Behind a servo motor's stator, this wall carries the rear bearing and the encoder. Rearward from the main housing's rear face (142 H6 bore), the 62 mm outer ring of a 6206 lies from -18 to -2 mm and must slide as it warms, yet not creep round; a 61 mm wave spring, 3 mm high, pushes it forward with 170 N, round a 20 mm shaft. The rear housing (142 mm bore) starts at 10 mm, where an encoder tether is held by M3 screws 40 mm each side, with 2.4 mm heads in front at 24 mm radius. Eight M5 screws pass at 82 mm radius, 14° off the diagonals, a 4 mm dowel at x 30, y 71 mm. The four screws nearest the top and bottom hold this wall alone, and the rear housing covers their 5 mm heads. An M4 screw at x -52, y -8 mm holds the motor's earth lug to the rear face. Lead sockets snap into 20 mm deep holes, 16 and 10 mm wide, at 55 mm radius, 45° below level. Bearing load 350 N; joints to IP65, dust-tight and proof against water jets; 300 yearly.

The bearing lies ahead of the joint, so I put it in a hub that reaches 24 mm forward from a 10 mm plate. The seat is 62.02 mm, a sliding fit, and its floor lies 1 mm behind the joint, which gives the spring its 3 mm. An O-ring in a 65.2 mm groove at the ring's middle stops creep; 6.4 mm of hub wall remains outside it.

A 10 mm spigot on each side closes a housing, each with its own O-ring. The front one has 0.04 mm of play because it centres the bearing; the rear one has 0.1 mm because it only closes the body. With the plate, the front spigot gives the sockets their 20 mm of depth. A recess 70 mm wide and 4 mm deep clears the tether's moving middle and the screw heads. I turn both sides from 6061-T6 flat bar, then mill the outline.

The part in build123d (millimetres):

```python
"""Rear shield."""

from math import cos, radians, sin
from build123d import *

FLANGE_T = 22
SCREW_CIRCLE, SCREW_SPREAD = 164, 14  # a screw this many degrees to each side of a diagonal
SCREW_HOLE, SCREW_BORE, SCREW_SINK = 5.8, 9.5, 5.2  # ISO 273 coarse, for ISO 4762 M5
BREAK, LEAD = 0.5, 1  # broken edges, lead-in chamfers
BODY_W, LAND_W, NOTCH_R, EDGE_R = 162, 105, 10, 0.8
GROOVE_DEPTH = 3
HOUSING_L = 304
SHIELD_T = 10
HOUSING_AT = FLANGE_T
SHIELD_AT = HOUSING_AT + HOUSING_L
REAR_REGISTER = 142
SPIGOT_PLAY, COVER_PLAY = 0.04, 0.1  # spigots that centre a bearing, and those that only close the body
SPIGOT_L, SPIGOT_BORE = 10, 130
GLAND_W = 2.7
GLAND_DEPTH = 1.5
GLAND_FROM = 4.5
DOWEL_X = 30
DOWEL_Y = 71
DOWEL_SEAT = 3.98
PITCH = {3: 0.5, 4: 0.7, 5: 0.8}  # ISO 261 coarse threads
TETHER_THREAD = 9
EARTH_THREAD = 9
REAR_BEARING, REAR_BEARING_AT = (30, 62, 16), 308  # ISO 15 size 6206
BEARING_SLIDE = 0.02
CREEP_GROOVE_D = 65.2  # an O-ring in the floating seat keeps the outer ring centred and from creeping when warm
SPRING_ROOM = 3
SHIELD_HUB_D, SHIELD_HUB_L, SHIELD_HOLE = 78, 24, 24
RECESS_D = 70
RECESS_DEPTH = 4
TETHER_SCREW_R = 40
PHASE_HOLE, SENSOR_HOLE, PHASE_ANGLE, SENSOR_ANGLE, PANEL_R = 16, 10, 225, 315, 55  # two panel sockets in the shield
EARTH_X = -52
EARTH_Y = -8


def polar(radius, angle):
    return radius * cos(radians(angle)), radius * sin(radians(angle))


BODY_SCREWS = [polar(SCREW_CIRCLE / 2, corner + side * SCREW_SPREAD) for corner in range(45, 360, 90) for side in (-1, 1)]
SHIELD_SCREWS = [(x, y) for x, y in BODY_SCREWS if abs(y) > abs(x)]
LONG_SCREWS = [(x, y) for x, y in BODY_SCREWS if abs(x) > abs(y)]
PHASE_SPOT, SENSOR_SPOT = polar(PANEL_R, PHASE_ANGLE), polar(PANEL_R, SENSOR_ANGLE)
TETHER_SCREWS = [(-TETHER_SCREW_R, 0), (TETHER_SCREW_R, 0)]
HIGH = (Align.CENTER, Align.CENTER, Align.MAX)


def rounded(corners, plane=Plane.XY):
    """A closed outline through corners (u, v) or (u, v, radius)."""
    with BuildSketch(plane) as outline:
        Polygon(*[c[:2] for c in corners], align=None)
        for radius in sorted({c[2] for c in corners if len(c) > 2}):
            spots = [Vector(c[:2]) for c in corners if c[2:] == (radius,)]
            fillet([v for v in outline.vertices() if any((Vector(v) - s).length < 1e-6 for s in spots)], radius)
    return outline.sketch


def half_section(corners):
    """The outline (radius, z) of a piece that is revolved about z."""
    return rounded(corners, Plane.XZ)


def profile(top=(), sides=(), bottom=()):
    """Corners of the body's section, anticlockwise; each land takes its grooves as (middle, width)."""
    out, land, floor = BODY_W / 2, LAND_W / 2, BODY_W / 2 - GROOVE_DEPTH
    corners = []
    for quarter, grooves in enumerate((sides, top, sides, bottom)):
        face = [(out, -land, EDGE_R)]
        for middle, width in grooves:
            a, b = middle - width / 2, middle + width / 2
            face += [(out, a, EDGE_R), (floor, a, EDGE_R), (floor, b, EDGE_R), (out, b, EDGE_R)]
        face += [(out, land, EDGE_R), (land, land, NOTCH_R)]
        for _ in range(quarter):
            face = [(-y, x, r) for x, y, r in face]
        corners += face
    return corners


PLATE_PROFILE = profile()


def spigot(register, foot, length, way, play=SPIGOT_PLAY):
    """Corners (radius, z) along a spigot with its O-ring groove and lead-in, from its foot to its end."""
    r, root = (register - play) / 2, register / 2 - GLAND_DEPTH
    steps = [(r, 0), (r, GLAND_FROM), (root, GLAND_FROM), (root, GLAND_FROM + GLAND_W), (r, GLAND_FROM + GLAND_W), (r, length - BREAK), (r - BREAK, length)]
    return [(radius, foot + way * along) for radius, along in steps]


def tap_drill_depth(size, depth):
    return depth + 3 * PITCH[size]


def tapped(size, depth):
    """A blind metric thread, down from each of the current locations."""
    Cylinder(size / 2, depth, align=HIGH, mode=Mode.SUBTRACT)
    Cylinder((size - PITCH[size]) / 2, tap_drill_depth(size, depth), align=HIGH, mode=Mode.SUBTRACT)


def rims(part, diameter, *stations):
    """The round edges of that diameter at those heights."""
    return [e for e in part.edges().filter_by(GeomType.CIRCLE)
            if abs(2 * e.radius - diameter) < 1e-4 and any(abs(e.arc_center.Z - z) < 1e-4 for z in stations)]


CREEP_RING_AT = REAR_BEARING_AT + REAR_BEARING[2] / 2

seat_d, back = REAR_BEARING[1] + BEARING_SLIDE, SHIELD_T + SPIGOT_L
floor = REAR_BEARING_AT + REAR_BEARING[2] + SPRING_ROOM - SHIELD_AT
with BuildPart() as shield:
    extrude(rounded(PLATE_PROFILE), SHIELD_T)
    revolve(half_section([(0, 0), *spigot(REAR_REGISTER, 0, SPIGOT_L, -1), (0, -SPIGOT_L)]), Axis.Z)
    revolve(half_section([(SPIGOT_BORE / 2, SHIELD_T), *spigot(REAR_REGISTER, SHIELD_T, SPIGOT_L, 1, COVER_PLAY), (SPIGOT_BORE / 2, back)]), Axis.Z)
    Cylinder(SHIELD_HUB_D / 2, SHIELD_HUB_L, align=HIGH)
    with Locations((0, 0, floor)):
        Cylinder(seat_d / 2, SHIELD_HUB_L + floor, align=HIGH, mode=Mode.SUBTRACT)
    with Locations((0, 0, CREEP_RING_AT - SHIELD_AT)):
        Cylinder(CREEP_GROOVE_D / 2, GLAND_W, mode=Mode.SUBTRACT)
    chamfer(rims(shield, seat_d, -SHIELD_HUB_L) + rims(shield, SHIELD_HUB_D, -SHIELD_HUB_L), LEAD)
    chamfer(rims(shield, SPIGOT_BORE, back), BREAK)
    with Locations((0, 0, SHIELD_T)):
        CounterBoreHole(SHIELD_HOLE / 2, RECESS_D / 2, RECESS_DEPTH)
        with Locations(*SHIELD_SCREWS):
            CounterBoreHole(SCREW_HOLE / 2, SCREW_BORE / 2, SCREW_SINK)
        with Locations(*LONG_SCREWS):
            Hole(SCREW_HOLE / 2)
        with Locations(PHASE_SPOT):
            Hole(PHASE_HOLE / 2)
        with Locations(SENSOR_SPOT):
            Hole(SENSOR_HOLE / 2)
        with Locations((DOWEL_X, DOWEL_Y)):
            Hole(DOWEL_SEAT / 2)
        with Locations(*TETHER_SCREWS):
            tapped(3, TETHER_THREAD)
        with Locations((EARTH_X, EARTH_Y)):
            tapped(4, EARTH_THREAD)

result = shield.part
```
